Design the flexing output gear of a 120:1 strain wave unit: 240 outer teeth, 40 N m rated, 87 peak. z = 0 is the rear face, on the arm.

- Wave bearing: 49.1 mm across while round, 7.2 wide, centred at z = 26. It springs the gear 0.25 mm out and in, twice a turn, up to 6,500 rpm.
- Fixed gear: 242 teeth, pitch diameter 51.3, tips 51.0, z = 20 to 28.4. Flanks 15°, tip arcs 0.5 mm, addendum 0.7 and dedendum 1.25 modules of 0.2117.
- Fixed bearing ring: bore 54, outside 69.4, rear face at z = 5.5. The gear enters through it from behind.
- Turning bearing ring: face at z = 3, outside 90, seat 73 H6 to z = 5. M3 bolts on an 84 mm circle: twelve from 15°, four from 30°.
- Arm: 70 mm spigot, up to 3 mm long; pockets for the heads of the four bolts from 30°, which stand 3 mm behind z = 0.
- Motor flange at z = 29, recessed for the wave bearing, whose inner ring is 8 mm wide and reaches z = 30.

Greased; 5,000 a year.

The teeth sit inside the fixed ring and the bolts outside it, so the part becomes a hat: a tube through the 54 mm bore, a diaphragm behind the ring, and a 3 mm rim.

Tube and diaphragm are 0.3 mm thick. Peak torque gives 87,000 / (2π x 24.7² x 0.3) = 76 MPa of shear. The blend between them has a 2 mm outer radius and a 2.3 mm inner one, so the wall stays even where it flexes most. The diaphragm clears the fixed ring by 1 mm.

The hat is forged in 42CrMo4 and tempered to 36 HRC before cutting, because a later quench would distort it. It is then turned and ground thin, and the teeth are shaped from the finished bore.

The teeth are 8 mm wide. The tube leans as it bends, so they fall toward the mouth along an arc of 350 mm radius. A 72.995 mm h5 spigot centres the rim, and a 70 mm bore takes the arm.

CAD program (build123d, mm):

```python
"""Flexspline."""

from math import asin, cos, pi, radians, sin, tan
from build123d import *

EDGE = 0.3                                          # usual chamfer
FINE_EDGE = 0.2                                     # at holes and on thin rings
BOLT_HOLE = 3.5                                     # clearance for M3
PILOT_PLAY = 0.005                                  # off each spigot's diameter, which is ground to h5
OUTER_D = 90
OUTER_PCD, OUTER_HOLES, OUTER_FIRST = 84, 12, 15
RIM_SCREWS, RIM_SCREW_FIRST = 4, 30
RIM_SEAT_D = 73
FLEX_TEETH = 240
PITCH_D = 50.8
MODULE = PITCH_D / FLEX_TEETH
TOOTH_T = pi * MODULE / 2
ADDENDUM, DEDENDUM = 0.7 * MODULE, 1.25 * MODULE
FLANK, TIP_ARC = 15, 0.5                            # double-arc teeth: the flank's angle at the pitch circle, and the arc above it
ROOT_R = (TOOTH_T / 2 - DEDENDUM * tan(radians(FLANK))) / tan(radians(45 - FLANK / 2))   # the roots are fully rounded
CUTTER_REACH = MODULE                               # of the cutter's form above the pitch circle, past the turned tips
FLEX_TIP_R = PITCH_D / 2 + ADDENDUM
FLEX_L, RIM_T = 28.6, 3
RIM_BORE, RIM_BORE_FILLET = 70, 0.8                 # H7 pilot
RIM_SPIGOT_L = 1.5
FLEX_WALL, FLEX_BLEND = 0.3, 2                      # tube and diaphragm
TOOTH_W, TOOTH_RAMP = 8, 1.5
LEAD_R, LEAD_TOP = 350, 21.5
WAVE_D = 49.1
BALL_Z = 26
OUTER_ANGLES = [OUTER_FIRST + 360 / OUTER_HOLES * k for k in range(OUTER_HOLES)]
RIM_SCREW_ANGLES = [RIM_SCREW_FIRST + 360 / RIM_SCREWS * k for k in range(RIM_SCREWS)]
FLEX_FIRST_GAP = 180 / FLEX_TEETH


def polar(r, angle):
    return r * cos(radians(angle)), r * sin(radians(angle))


def on_face(pcd, angles, z, way=1):
    """Planes for holes on a circle, in a face that looks along +z or -z."""
    return [Plane((*polar(pcd / 2, angle), z), z_dir=(0, 0, way)) for angle in angles]


def section(corners, blends=()):
    """Half section of a turned piece from its (r, z) corners; blends are (corner, radius)."""
    with BuildSketch(Plane.XZ) as sketch:
        Polygon(*corners, align=None)
        for corner, radius in blends:
            fillet(sketch.vertices().sort_by_distance(corner)[0], radius)
    return sketch.sketch


def tooth_gap(pitch_r, width, side):
    """One gap on the x axis, of that width on the pitch circle; side is 1 between outer teeth and -1 between inner ones."""
    low = radians(FLANK)
    high = asin(sin(low) + CUTTER_REACH / TIP_ARC)
    root_x, root_y = pitch_r - side * (DEDENDUM - ROOT_R * (1 - sin(low))), ROOT_R * cos(low) + (width - TOOTH_T) / 2
    tip_x, tip_y = pitch_r + side * CUTTER_REACH, width / 2 + TIP_ARC * (cos(low) - cos(high))
    with BuildSketch() as gap:
        with BuildLine():
            ThreePointArc((root_x, -root_y), (pitch_r - side * DEDENDUM, 0), (root_x, root_y))
            for way in (-1, 1):
                flank = Line((root_x, way * root_y), (pitch_r, way * width / 2))
                TangentArc(flank @ 1, (tip_x, way * tip_y), tangent=flank % 1)
            Line((tip_x, -tip_y), (tip_x, tip_y))
        make_face()
    return gap.sketch


def lead(z):
    """How far the flexspline's teeth stand out at z, against their place over the balls."""
    return ((BALL_Z - LEAD_TOP) ** 2 - (z - LEAD_TOP) ** 2) / (2 * LEAD_R)


def flex_gap(z):
    return tooth_gap(PITCH_D / 2 + lead(z), TOOTH_T, 1)


# Drawn round, as it is made: the oval wave bearing presses its mouth 0.25 mm outward at two places, and springs the teeth into mesh
r, pilot, spigot, bore = OUTER_D / 2, RIM_BORE / 2, (RIM_SEAT_D - PILOT_PLAY) / 2, WAVE_D / 2
tube, front, teeth = bore + FLEX_WALL, RIM_T + RIM_SPIGOT_L, FLEX_L - TOOTH_W
back, middle, reach = front - FLEX_WALL, FLEX_L - TOOTH_W / 2, TOOTH_W / 2 + TOOTH_RAMP
with BuildPart() as gap:
    for z in (middle - reach, middle, middle + reach):
        with BuildSketch(Plane.XY.offset(z)):
            add(flex_gap(z))
    loft()
with BuildPart() as flexspline:
    revolve(section([
        (pilot + EDGE, 0), (r - EDGE, 0), (r, EDGE), (r, RIM_T - FINE_EDGE), (r - FINE_EDGE, RIM_T),
        (spigot, RIM_T), (spigot, front - EDGE), (spigot - EDGE, front), (tube, front),
        (tube, teeth - TOOTH_RAMP), (FLEX_TIP_R, teeth), (FLEX_TIP_R, FLEX_L - FINE_EDGE), (FLEX_TIP_R - FINE_EDGE, FLEX_L),
        (bore + EDGE, FLEX_L), (bore, FLEX_L - EDGE), (bore, back), (pilot, back), (pilot, EDGE)],
        [((tube, front), FLEX_BLEND), ((bore, back), FLEX_BLEND + FLEX_WALL), ((pilot, back), RIM_BORE_FILLET)]), Axis.Z)
    with Locations(*on_face(OUTER_PCD, OUTER_ANGLES + RIM_SCREW_ANGLES, 0, -1)):
        CounterSinkHole(BOLT_HOLE / 2, BOLT_HOLE / 2 + FINE_EDGE, counter_sink_angle=90)
    with PolarLocations(0, FLEX_TEETH, FLEX_FIRST_GAP):
        add(gap.part, mode=Mode.SUBTRACT)

result = flexspline.part
```
